- One of two upright brackets that carry a drone's nose radar, and with two posts its nose cover, on its front beam, 65 mm apart.
- Datum: radar axis, at the underside of the 2.5 mm nose cover that lies between bracket and radar; y rearward, z up.
- Radar: M4 threads 8 mm deep at y ±32.5, pointing down.
- Beam: its top face tips forward by 7.5°. Two M4 screws come up through the 52 mm beam and leave it at (y 50, z −103) and (y 83, z −99).
- Radar about 0.75 kg, nose cover with its antennas and cameras under 1 kg, so at most 17 N per bracket in a 2 g landing.
- Rotor vibration near 57 Hz, all day. The radar must not shake.
- Damp, some chemicals. 60,000 a year.

The load is at most 17 N; stiffness and screw threads that last under vibration matter more. The radar sits ahead of the beam, so each bracket is an upright with an arm reaching forward under it.

I make it a flat 10 mm piece, thick enough for M4 threads in its edge. Bent sheet would need welded nuts and would flex. Forged 6061-T6 has sound metal round those threads, where a casting may have pores, and 60,000 a year carry the die.

The arm spans both radar screws, and is 18.5 mm deep, or 17.5 mm above their heads. These go up from below, so M4 × 25 passes arm and cover and still has 5 mm in the radar. The foot is cut to the beam's 7.5° and tapped 10 mm deep, square to that face. A window in the upright leaves a leg on each side, which saves weight and keeps the width that resists nodding. The die parts in the middle of the thickness, with 5° of draft all round and 1.5 mm radii on the rims. At the 1° or 2° of a casting, an ordinary forging die would hold the piece fast.

The draft makes a ridge of the forged foot and of the arm's top, 0.44 mm high, on which the bracket would rock sideways and let the radar shake. So both are forged with 1 mm of stock and milled flat, which leaves seats 9.5 mm wide between the rims' radii. The arm's underside has the same ridge, so the heads of the radar's screws get 8 mm spot faces.

The part in CadQuery (millimetres):

```python
"""Radar bracket. One of two that carry the radar and the nose cover on the front beam.

Sketched in X and Y, which are the brief's y and z; the brief's datum lies at X -372, Y 776.5. Z runs through the thickness, from its middle.
"""

import math
import cadquery as cq

FORGE_DRAFT, RIM_R = 5.0, 1.5
STOCK = 1.0  # on the forged faces that are milled
WALL = 2.5
PITCH = {3: 0.5, 4: 0.7, 5: 0.8, 6: 1.0, 8: 1.25, 10: 1.5}
CLEAR = {3: 3.4, 4: 4.5, 5: 5.5, 6: 6.6, 8: 9.0}
SIDES = (1, -1)
CANT = 7.5  # the beam's top face tips forward by this angle
FRONT_PIVOT = (-264, 655)
BEAM_H = 52
RADAR_Y = -372
RADAR_Z = 779
RADAR_SCREW, MAST_T = 32.5, 10
MAST_BOLTS = (-55, -22)  # through the front beam
FRONT = cq.Plane(
    origin=(*FRONT_PIVOT, 0),
    xDir=(math.cos(math.radians(CANT)), math.sin(math.radians(CANT)), 0),
    normal=(0, 0, 1),
)


def slope(angle):
    return math.tan(math.radians(angle))


def outline(corners, z=0.0, inset=0.0):
    """A wire at height z from counterclockwise corners (x, y, radius), drawn in by inset."""
    path = cq.Workplane("XY", origin=(0, 0, z))
    for i, (x, y, r) in enumerate(corners):
        at = cq.Vector(x, y, 0)
        before, after = corners[i - 1], corners[(i + 1) % len(corners)]
        come = (at - cq.Vector(before[0], before[1], 0)).normalized()
        go = (cq.Vector(after[0], after[1], 0) - at).normalized()
        turn = math.atan2(come.cross(go).z, come.dot(go))
        inward = cq.Vector(-come.y - go.y, come.x + go.x, 0).normalized()
        at = at + inward * (inset / math.cos(turn / 2))
        radius = math.copysign(max(r - math.copysign(inset, inset * turn), 0.3), turn) if inset else math.copysign(r, turn)
        run = radius * math.tan(turn / 2)
        start, end = at - come * run, at + go * run
        middle = at + inward * (radius * (1 / math.cos(turn / 2) - 1))
        path = path.lineTo(start.x, start.y) if i else path.moveTo(start.x, start.y)
        path = path.threePointArc((middle.x, middle.y), (end.x, end.y))
    return path.close().val()


def barrel(corners, half, draft):
    """A sketch extruded both ways from the parting, with draft."""
    upper, lower = [
        cq.Solid.makeLoft([outline(corners), outline(corners, s * half, half * slope(draft))], True)
        for s in SIDES
    ]
    return cq.Workplane(obj=upper).union(cq.Workplane(obj=lower))


def tapped(x, y, size, depth):
    """A tapped hole up from the beam's top face, with its drill point."""
    r = (size - PITCH[size]) / 2
    drilled = depth + 3 * PITCH[size]
    return (
        cq.Workplane(FRONT)
        .polyline([
            (x, y), (x + size / 2, y), (x + size / 2, y + depth), (x + r, y + depth),
            (x + r, y + drilled), (x, y + drilled + 0.6 * r),
        ])
        .close()
        .revolve(360, (x, y), (x, y + 1))
    )


MAST_ARM = RADAR_Z - 20  # the heads of the radar's screws bear here
SPOT_FACE_D = 8

machined = True

toe, heel = (FRONT.toWorldCoords((y, BEAM_H / 2)).toTuple() for y in (-60, -17))
bracket = barrel(
    [
        (toe[0], toe[1] - STOCK, 3),
        (heel[0], heel[1] - STOCK, 3),
        (heel[0] - 3, heel[1] + 20, 10),
        (-306, RADAR_Z - WALL + STOCK, 6),
        (RADAR_Y - 40, RADAR_Z - WALL + STOCK, 3),
        (RADAR_Y - 40, MAST_ARM - STOCK, 3),
        (toe[0] - 2, MAST_ARM - STOCK, 6),
    ],
    MAST_T / 2,
    FORGE_DRAFT,
)
bracket = bracket.cut(
    barrel([(-320, 694, 3), (-297, 697, 3), (-311, 752, 3), (-320, 752, 3)], MAST_T / 2, -FORGE_DRAFT)
)
# the rims of both broad faces, round the outside and the window
bracket = bracket.edges("<Z").fillet(RIM_R)
bracket = bracket.edges(">Z").fillet(RIM_R)

if machined:
    # the stock on the foot and on the arm's top
    foot = cq.Workplane(FRONT).moveTo(-37.5, BEAM_H / 2 - 2.5).rect(65, 5).extrude(MAST_T, both=True)
    top = (
        cq.Workplane("XY")
        .moveTo(RADAR_Y + 15, RADAR_Z - WALL + 2.5)
        .rect(130, 5)
        .extrude(MAST_T, both=True)
    )
    bracket = bracket.cut(foot).cut(top)

    # the spot faces for the heads of the radar's screws, and the screws' holes
    screws = [(s * RADAR_SCREW, 0) for s in SIDES]
    spot_faces = (
        cq.Workplane("XZ", origin=(RADAR_Y, MAST_ARM, 0))
        .pushPoints(screws)
        .circle(SPOT_FACE_D / 2)
        .extrude(5)
    )
    screw_holes = (
        cq.Workplane("XZ", origin=(RADAR_Y, RADAR_Z - WALL, 0))
        .pushPoints(screws)
        .circle(CLEAR[4] / 2)
        .extrude(RADAR_Z - MAST_ARM)
    )
    bracket = bracket.cut(spot_faces).cut(screw_holes)

    for y in MAST_BOLTS:
        bracket = bracket.cut(tapped(y, BEAM_H / 2, 4, 10))

result = bracket
```
